We need the seal between the lid and the body of an outdoor patrol robot. The body ends in a flat, level rim, 520 x 494 mm outside and 470 x 450 mm inside. The lid is flat 2 mm sheet of the same outside size.

Sixteen M4 screws pull the lid down onto steel rings, 8 mm in diameter and 2 mm high, which stand on the rim and fix the gap. From the body's centre they are at x = ±70 and ±190 on y = ±234, and at y = ±65 and ±195 on x = ±244.

The joint must keep out rain and dust to IP54, from -10 °C to a hot lid in full sun. The lid is opened for service, and the seal should stay on the body then. 50 a year.

The rings leave a 2 mm gap, and the screws stand up to 140 mm apart, so the lid can't press hard between them. That calls for soft sponge, not solid rubber. I take soft EPDM sponge 3 mm thick, squeezed by a third.

It is laser-cut in one piece, so there is no joint to leak, and 50 a year don't pay for a die. Adhesive on the underside keeps it on the rim when the lid comes off.

The outside is 519 x 493 mm, half a millimetre inside the body's edge all round. The inside follows the rim at 470 x 450. Sixteen 8 mm holes hold the rings in place while the lid is lowered. At least 5 mm of sponge stays unbroken on the inner side of each ring.

CAD program (FreeCAD, mm):

```python
"""Lid gasket."""

import FreeCAD as App
import Part
from FreeCAD import Vector

BODY_W, BODY_D = 520, 494
WALL_T = 3
FLANGE = 22
GASKET_T = 3
LID_SPACER_D = 8
INNER_X = BODY_W / 2 - WALL_T
SCREW_IN = 13  # from the outside of a bend to its screws
LID_SCREW_X, LID_SCREW_Y = (-190, -70, 70, 190), (-195, -65, 65, 195)


def rounded_plate(w, d, r):
    """Plate of the gasket's thickness, centred on z, with rounded corners."""
    plate = Part.makeBox(w, d, GASKET_T, Vector(-w / 2, -d / 2, 0))
    corners = [e for e in plate.Edges if e.BoundBox.ZLength > GASKET_T / 2]
    return plate.makeFillet(r, corners)


def holes(part, points, d):
    """Through holes along z, in the given part."""
    return part.cut([Part.makeCylinder(d / 2, 400, Vector(x, y, -200)) for x, y in points])


LID_SCREWS = [(x, s * (BODY_D / 2 - SCREW_IN)) for s in (-1, 1) for x in LID_SCREW_X] + [(s * (INNER_X - SCREW_IN), y) for s in (-1, 1) for y in LID_SCREW_Y]

gasket = rounded_plate(BODY_W - 1, BODY_D - 1, 2)
gasket = gasket.cut(rounded_plate(2 * (INNER_X - FLANGE), BODY_D - 2 * FLANGE, 3))
gasket = holes(gasket, LID_SCREWS, LID_SPACER_D)

result = gasket
Part.show(result)
```
